From the lowest wire clamp of a relay socket, 6 A must reach a relay contact nearly 50 mm higher up. Please design the conductor; 600,000 are needed a year.

Take the contact's seat as datum, x inward and z up, in mm. The seat faces up, is 2.4 wide and lies on the middle plane of a plastic layer 5.1 deep. The clamp screw's tip presses at (−33.5, −48.8) with 1,100 N, its axis leaning 10° outward at the top. There a tongue must pass through a steel yoke 5 long, with a window 3.2 wide, and a wire is squeezed against its underside. A 0.9 wall stands 2.65 inward of the screw, beneath the tongue.

Another live bar, 2.4 wide, climbs at x −5 above z −26, with a 1 mm plastic wall midway between. Heat is hard to lose in here.

Length makes resistance the first question. The path is about 87 mm long, 77 along the flat bar and 10 through the bends and tabs, so I choose copper, 2.4 × 0.8 mm. That gives 0.0172 × 0.087 / 1.92 = 0.78 mΩ, and 28 mW at 6 A. Current density is 3.1 A/mm².

The bar is stamped flat and tinned, with one tab bent up at each end, both to the same side. It runs inward along the bottom, turns through a 45° corner and climbs straight up at x 0. That keeps its edge 1.3 mm from the middle of the wall that parts it from the next bar.

The upper tab is a plain 2.4 mm wide seat. The lower one is a tongue 2.8 mm wide, with 0.2 mm of play each side in the yoke, reaching 2.5 mm past the screw to use the yoke's full length. Two grooves 0.2 mm deep grip the wire. The leg behind it stands 4.85 mm from the screw axis, clear of the plastic wall.

The model, in build123d:

```python
"""NC bar. The contact's seat lies at x 0, z 62.7 here, and y 0 is the layer's middle plane."""

from math import cos, radians
from build123d import *

WIDTH = 14
WALL = 0.7
ROW = 3.75  # relay pins and terminals stand in two rows 7.5 apart
FACE = WIDTH / 2
INSIDE = FACE - WALL
LAYER = 2 * (INSIDE - ROW)
RIB = 0.9
PLAY = 0.1
CENTRE, TIER_X, TIER_Z, STEP_X, STEP_Z, TILT = 4, 24.8, 64.7, 7.2, 20.6, 10
LOAD, INPUT = -1, 1
JUMPER_AT, JUMPER_SLOPE, JUMPER_SEAT = (-1.2, 0, -19.8), 15, 7.6
BAY_X = -11.7
BAY_Z = 70.6
BAY_WALL = 0.9
BAY_UNDER = BAY_Z - BAY_WALL
PITCH = 5
PIN_X = {name: BAY_X + 1.7 + k * PITCH for name, k in (("NO", 0), ("Common", 1), ("NC", 2), ("Coil", 5))}
TONGUE_TOP = -9.7
TONGUE_W = 2.8
YOKE_L = 5
GROOVE_L, GROOVE_W, GROOVE_DEPTH, GROOVE_PITCH = 1.6, 0.5, 0.2, 1.8
BAR_T, BAR_W, BAR_R, BAR_CORNER = 0.8, 2.4, 0.7, 0.4
BEND, TAB_H = BAR_R + BAR_T, LAYER - 2 * PLAY
POCKET = YOKE_L / 2 + 0.15
LEG = POCKET + RIB + PLAY + BAR_W / 2
SPRING_H = 6.7
SEAT_Z = BAY_UNDER - 0.3 - SPRING_H
BOARD_Y = 3.9
BOARD_T = 0.8
PIN_TIP = BOARD_Y + BOARD_T + 0.9


def station(side, k):
    return Pos(CENTRE + side * (TIER_X + k * STEP_X), 0, TIER_Z - k * STEP_Z) * Rot(Z=180 * (side == LOAD))


def tier(side, k):
    return station(side, k) * Rot(Y=TILT)


def jumper(side, k):
    return station(side, k) * Pos(JUMPER_AT) * Rot(Y=-JUMPER_SLOPE)


def jumper_seat(side, k):
    return jumper(side, k) * Pos(X=-JUMPER_SEAT) * Rot(Y=90)


def pin_seat(name):
    return Pos(PIN_X[name], 0, SEAT_Z)


def on(place, points):
    """A profile given about a place, as it lies in the side view."""
    return [((p := (place * Pos(u, 0, w)).position).X, p.Z, *r) for u, w, *r in points]


def level(y):
    return Plane.XZ.offset(-y)


LOAD_TIERS, INPUT_TIERS = [(LOAD, k) for k in range(3)], [(INPUT, k) for k in range(2)]
JUMPERS = LOAD_TIERS[:2] + INPUT_TIERS


def shape(points):
    with BuildSketch() as sketch:
        Polygon(*[p[:2] for p in points])
        for x, z, r in (p for p in points if len(p) == 3):
            fillet(sketch.vertices().sort_by_distance((x, z))[0], r)
    return sketch.sketch


def shifted(points, by, closed=True):
    """The profile moved to its left, which is inward for one that runs anticlockwise."""
    corners, out = [Vector(p[:2]) for p in points], []
    ways = [(b - a).normalized() for a, b in zip(corners, corners[1:] + corners[:closed])]
    ways = [ways[-1], *ways] if closed else [ways[0], *ways, ways[-1]]
    for p, corner, a, b in zip(points, corners, ways, ways[1:]):
        q = corner + Vector(-(a + b).Y, (a + b).X) * by / (1 + a.dot(b))
        r = p[2] - by * (1 if a.cross(b).Z > 0 else -1) if len(p) == 3 else 0
        out.append((q.X, q.Y, r) if r > 0.25 else (q.X, q.Y))
    return out


def band(path, width, over=0):
    """The outline of a strip along a path, longer at both ends by over."""
    first, last = (tuple(Vector(a) + (Vector(a) - Vector(b)).normalized() * over)[:2] for a, b in (path[:2], path[:-3:-1]))
    path = [first, *path[1:-1], last]
    return shifted(path, -width / 2, False) + shifted(path, width / 2, False)[::-1]


EDGE = BAR_W / 2
SEAT_TAB = [(-EDGE, BEND), (EDGE, BEND), (EDGE, TAB_H, BAR_CORNER), (-EDGE, TAB_H, BAR_CORNER)]
TONGUE_TAB = [(-EDGE, BEND), (EDGE, BEND), (EDGE, 1.6), (2.1, 1.6), (2.1, (TAB_H - TONGUE_W) / 2, BAR_CORNER),
              (LEG + YOKE_L / 2, (TAB_H - TONGUE_W) / 2, BAR_CORNER), (LEG + YOKE_L / 2, (TAB_H + TONGUE_W) / 2, BAR_CORNER),
              (2, (TAB_H + TONGUE_W) / 2), (2, TAB_H, BAR_CORNER), (-EDGE, TAB_H, BAR_CORNER)]
STUB, JOG = 2.6, 1.4


def clamp_leg(side, k):
    return on(tier(side, k), [(-LEG, TONGUE_TOP - BEND), (-LEG, -13.2)])


def jumper_leg(side, k):
    """Back from the seat, then up to the bar with a jog that clears its neighbour."""
    reach = (PIN_X["NO"] + JOG - jumper(LOAD, 0).position.X) / cos(radians(JUMPER_SLOPE))
    seat, (x, z) = on(jumper(side, k), [(-JUMPER_SEAT - BEND, 0), (-reach, 0)])
    return [seat, (x, z), (x, z + 4.5), (x + side * JOG, z + 4.5 + JOG), (x + side * JOG, clamp_leg(side, k)[1][1])]


def terminal_bar(side, k, route, end):
    """Paths and tabs of a bar from its clamp along the route to its end tab, with a branch to the jumper slot if the tier has one."""
    paths, tabs = [clamp_leg(side, k) + route], [(tier(side, k) * Pos(-LEG, 0, TONGUE_TOP), TONGUE_TAB), end]
    if (side, k) in JUMPERS:
        return paths + [jumper_leg(side, k)], tabs + [(jumper_seat(side, k), SEAT_TAB)]
    return paths, tabs


def solder_tab(x, z, row=-ROW, way=-1):
    """A pin that reaches through the board from a frame in that row."""
    shoulder, tip = 4.1 if row < 0 else 2.6, PIN_TIP - row + TAB_H / 2
    half = [(EDGE, BEND), (EDGE, shoulder - 0.2), (0.5, shoulder), (0.5, tip, 0.3)]
    other = [(-u, *rest) for u, *rest in half]
    return Pos(x + way * BEND, 0, z) * Rot(Y=way * 90), [other[0], *half, *other[:0:-1]]


RUN = [clamp_leg(*t)[1][1] for t in LOAD_TIERS]
X_NO, X_COM, X_NC, X_COIL = PIN_X.values()
TOP, CROSSING, COIL_RUN = SEAT_Z - BEND, 51.5, 58
INPUT_END, COIL_END, FAR_COIL_END = (jumper_leg(INPUT, 0)[-1][0] - STUB, RUN[0]), (X_COIL - STUB, COIL_RUN), (X_COIL + 1.8, COIL_RUN)
BARS = {
    "Common": (*terminal_bar(LOAD, 0, [(X_COM - 3, RUN[0]), (X_COM, RUN[0] + 3), (X_COM, TOP)], (pin_seat("Common"), SEAT_TAB)), -1),
    "NO": (*terminal_bar(LOAD, 1, [(X_NO, RUN[1]), (X_COM, RUN[1] + PITCH), (X_COM, CROSSING), (X_NO, CROSSING + PITCH), (X_NO, TOP)],
                         (pin_seat("NO"), SEAT_TAB)), 1),
    "NC": (*terminal_bar(LOAD, 2, [(X_COM, RUN[2]), (X_NC, RUN[2] + PITCH), (X_NC, TOP)], (pin_seat("NC"), SEAT_TAB)), 1),
    "Input": (*terminal_bar(INPUT, 0, [INPUT_END], solder_tab(*INPUT_END)), 1),
    "Coil": ([[(X_COIL, TOP), (X_COIL, COIL_RUN), COIL_END]], [(pin_seat("Coil"), SEAT_TAB), solder_tab(*COIL_END)], 1),
    "Far coil": ([[(X_COIL, TOP), (X_COIL, COIL_RUN), FAR_COIL_END]], [(pin_seat("Coil"), SEAT_TAB), solder_tab(*FAR_COIL_END, ROW, 1)], 1),
}
name = "NC"

paths, tabs, way = BARS[name]
up = Vector(0, way, 0)
back = -up * TAB_H / 2
with BuildPart() as bar:
    with BuildSketch(level(back.Y)) as frame:
        add([shape(band(path, BAR_W)) for path in paths])
        roots = [Vector(on(seat, [(0, -BEND)])[0]) for seat, _ in tabs]
        fillet([v for v in frame.vertices() if min((Vector(v) - root).length for root in roots) > EDGE + PLAY], BAR_CORNER)
    extrude(amount=BAR_T, dir=up)
    for seat, tab in tabs:
        at = Plane(seat)
        with BuildSketch(Plane(at.origin + back + (up - at.z_dir) * BEND, x_dir=at.z_dir, z_dir=at.z_dir.cross(up))):
            Circle(BEND)
            Circle(BAR_R, mode=Mode.SUBTRACT)
            Rectangle(2 * BEND, 2 * BEND, align=(Align.MIN, Align.MAX), mode=Mode.INTERSECT)
        extrude(amount=EDGE, both=True)
        with BuildSketch(Plane(at.origin + back, x_dir=at.x_dir, z_dir=at.x_dir.cross(up))):
            add(shape(tab))
        extrude(amount=BAR_T, dir=-at.z_dir)
        if tab is TONGUE_TAB:  # serrations that bite the wire
            with Locations(seat * Pos(LEG, 0, -BAR_T)), GridLocations(GROOVE_PITCH, 0, 2, 1):
                Box(GROOVE_W, GROOVE_L, 2 * GROOVE_DEPTH, mode=Mode.SUBTRACT)

result = bar.part
```
